An oil meter's chamber is open at the top and needs a cover. The datum is the centre of the body's top face, 76 × 66 mm, aluminium.

- Two gears turn in the chamber, 0.1 mm below the face. The cover is their upper wall.
- An O-ring in the body runs round the chamber: two half circles of 17.5 mm radius, with centres 22.5 mm apart along the 66 mm side.
- Four M4 threads, 10 mm deep, at 42 mm (long side) × 48 mm.
- Four posts of 7 mm stand on the face at 66 × 54 mm. Screw heads hang 8.6 mm above it.
- Magnets in the gears must work a reed switch on the far side.
- Oil at up to 15 bar.
- Yearly quantity: 1,000.

The magnets rule out ordinary steel, so the lid is aluminium 6061-T6, the same metal family as the body. It is a flat plate, 56 × 65 mm with 6 mm corners, laser cut and countersunk. The 56 mm length leaves 1.5 mm to the posts.

Pressure sets the thickness. The O-ring encloses 22.5 × 35 + π × 17.5² = 1,750 mm², so 15 bar lifts with 2,620 N, or 656 N a screw. Across the 42 mm between the screws this bends the plate with about 16 N·m. At 4 mm thickness and 65 mm width the stress is 93 MPa, against a yield of some 240.

Four millimetres also suit the screws. An M4 countersink, 9.2 mm wide, goes 2.35 mm deep and leaves 1.65 mm of straight hole below. The heads end flush, well under the parts above.

The part in CadQuery (millimetres):

```python
"""Meter lid. z = 0 is its top; its underside, at z = -4, lies on the body's top face."""

import cadquery as cq

SUNK_HOLE, SUNK_D = 4.5, 9.2  # for countersunk M4 screws
METER_W = 66
METER_R = 6
LID_T = 4
LID_SCREWS = (42, 48)

result = (
    cq.Workplane("XY")
    .rect(LID_SCREWS[0] + 14, METER_W - 1)
    .extrude(-LID_T)
    .edges("|Z")
    .fillet(METER_R)
    .faces(">Z")
    .workplane(origin=(0, 0, 0))
    .rarray(*LID_SCREWS, 2, 2)
    .cskHole(SUNK_HOLE, SUNK_D, 90)
)
```
